- Passes 250 A from a sliding plug pin to the wall of a copper socket; 6.3 kA for one second.
- Socket: 10 H7 bore. Datum is its floor; a stop ring closes it 22.8 mm above.
- Both ends open into 8 mm guide bores, through which the pin passes.
- Pin: 7.9 mm, up to 0.05 mm off centre. It must not catch on any edge of the band.
- The band must slide out when the stop ring is drawn.
- Dry and enclosed, up to about 100 °C, with long rests under load.
- 10,000 a year.

It has to stay springy at 100 °C and still conduct, which points to high-conductivity beryllium copper, stamped from hardened 0.3 mm strip and silver-plated.

A 1.6 mm spine is closed into twelve facets whose rounded corners touch the 10 mm bore; one corner is left open as the seam. Twelve leaves run each way from the spine, so each of 24 carries 10.4 A.

The leaves are 1.9 mm wide. A 4 mm ramp leads to a crest at about 7.7 mm diameter, which the pin spreads by about 0.1 mm a side. A 4.5 mm tail returns to the wall and ends in a 1 mm skid, so each leaf is held at both ends. The tips stand outside the 8 mm bores, where the pin can't catch them. At 21.6 mm long the band has 1.2 mm of play.

CAD program (CadQuery, mm):

```python
"""Contact band. Z = 0 is the middle of the spine, 10.8 mm above the socket's floor when the band rests on it."""

from math import cos, radians, sin, sqrt
import cadquery as cq

SOCKET_D = 10
BAND_T, BAND_R, SPINE_H = 0.3, 0.6, 1.6
LEAVES, LEAF_W, CREST_D = 12, 1.9, 7.65  # the 7.9 pin spreads the 24 plated crests, each with 9.5 N
LEAF_ROOT, RAMP_L, TAIL_L, SKID_L = 0.5, 4, 4.5, 1  # each leaf bears on the socket by the spine and by its skid
CORNER_AT = SOCKET_D / 2 - BAND_R - BAND_T
FACET_AT = CORNER_AT * cos(radians(180 / LEAVES)) + BAND_R + BAND_T
SKID_AT = sqrt(SOCKET_D ** 2 - LEAF_W ** 2) / 2
CREST_Z = SPINE_H / 2 + LEAF_ROOT + RAMP_L
BAND_H = 2 * (CREST_Z + TAIL_L + SKID_L)
LEAF_LINE = [(outside - BAND_T / 2, z) for outside, z in (
    (FACET_AT, SPINE_H / 2), (FACET_AT, CREST_Z - RAMP_L), (CREST_D / 2 + BAND_T, CREST_Z), (SKID_AT, CREST_Z + TAIL_L), (SKID_AT, BAND_H / 2))]


def bent_strip(middle, radius, thickness, width):
    """Strip along a middle line in XZ, bent to that inside radius."""
    path = cq.Wire.makePolygon([cq.Vector(x, 0, z) for x, z in middle]).fillet(radius + thickness / 2)
    return (
        cq.Workplane("XY", origin=(middle[0][0], 0, middle[0][1]))
        .rect(thickness, width)
        .sweep(path)
    )


def spine_prism(facet_at, radius):
    """Prism with rounded corners, one facet square to X."""
    return (
        cq.Workplane("XY")
        .polygon(LEAVES, 2 * facet_at / cos(radians(180 / LEAVES)))
        .extrude(SPINE_H / 2, both=True)
        .edges("|Z")
        .fillet(radius)
        .rotate((0, 0, 0), (0, 0, 1), 180 / LEAVES)
    )


leaf = bent_strip(LEAF_LINE, BAND_R, BAND_T, LEAF_W)
seam = (  # one corner is the open seam
    cq.Workplane("XY")
    .center(SOCKET_D / 2, 0)
    .rect(SOCKET_D / 2, 2 * (BAND_R + BAND_T) * sin(radians(180 / LEAVES)))
    .extrude(SPINE_H, both=True)
    .rotate((0, 0, 0), (0, 0, 1), 180 / LEAVES)
)
band = (
    spine_prism(FACET_AT, BAND_R + BAND_T)
    .cut(spine_prism(FACET_AT - BAND_T, BAND_R))
    .cut(seam)
)
for i in range(LEAVES):
    turned = leaf.rotate((0, 0, 0), (0, 0, 1), i * 360 / LEAVES)
    band = band.union(turned).union(turned.mirror("XY"))

result = band
```
